- The window of a process chamber's door. The operator looks through it, and it also holds the door's inflatable seal.
- Datum: the chamber's axis, and the door's flat inside face.
- Bore that it enters with the door shut: 286 mm.
- Door: 178 mm opening; four M5 screws on a 226 mm circle come through from outside and reach 8 mm past the inside face.
- Seal: a ring of 131 mm inner and 141.5 mm outer radius, 12 mm wide along the axis, one side against the door. A foot 1 mm thick runs inward from that side to 124 mm radius and ends in a bead 2 mm high, which must be squeezed to 1.6.
- Load: at 1 bar the seal tries to push window and door apart with about 730 N.
- Inside: deionized water, nitrogen, up to 90 °C, perhaps a flying wafer splinter. No leaks round the screws.
- 300 a year.

It must be clear, tough against splinters and stiff at 90 °C, where acrylic is close to softening. That leaves polycarbonate, 15.88 mm sheet, milled with its film on so that both faces stay as extruded and need no polishing. Its weak spot is hot water, which above about 60 °C slowly makes it brittle. The window is therefore a wearing part: its life in the hot, wet bowl is still to be proved. As it can lose its toughness before anything shows, it must be changed at a fixed interval, well within that life, and one that shows crazing or fine cracks must be changed at once.

One piece does both jobs. Its rim is stepped: with the door it forms a channel 12.5 mm wide from 131 mm radius outward, which takes the 12 mm seal. A lip of 140 mm radius closes the channel on the chamber's side and clears the bore by 3 mm. The lip is 3.4 mm thick; the seal's 0.85 N/mm bends it with only about 2 MPa.

A rebate 1.6 mm deep, out from 121 mm radius, squeezes just the bead, while the rest of the face sits hard on the door.

The screws enter threaded inserts in blind 6 mm seats, 9.5 mm deep. More than 4 mm of solid sheet stays behind them, so nothing can leak there.

CAD program (OpenSCAD, mm):

```openscad
// Window. With the door it forms the channel of the inflatable seal, and clamps its foot.

$fn = 96;
eps = 0.01;

POINT = 0.5 / tan(59);  // length of a drill's point, in diameters
INSERT_D = 6;
INSERT_DEPTH = 9.5;     // to the shoulder
WINDOW_D = 280;
WINDOW_T = 15.88;
WINDOW_CIRCLE = 226;
SEAL_R = 131;
SEAL_W = 12;
FOOT_REBATE = [121, 1.6];  // radius, depth
CHANNEL_W = SEAL_W + 0.5;

// For heat-set inserts M5 x 8, drilled down from z = 0.
module insert_seat() {
    rotate_extrude()
        polygon([
            [0, eps],
            [INSERT_D / 2, eps],
            [INSERT_D / 2, -INSERT_DEPTH],
            [0, -INSERT_DEPTH - POINT * INSERT_D]
        ]);
}

module window_body() {
    r = WINDOW_D / 2;
    rebate = FOOT_REBATE[0];
    deep = FOOT_REBATE[1];

    rotate_extrude($fn = 360)
        polygon([
            [0, -WINDOW_T],
            [r - 1, -WINDOW_T],
            [r, 1 - WINDOW_T],
            [r, -CHANNEL_W],
            [SEAL_R, -CHANNEL_W],
            [SEAL_R, -deep],
            [rebate, -deep],
            [rebate, 0],
            [0, 0]
        ]);
}

difference() {
    window_body();
    for (i = [0 : 3])
        rotate([0, 0, 45 + 90 * i])
            translate([WINDOW_CIRCLE / 2, 0, 0])
                insert_seat();
}
```
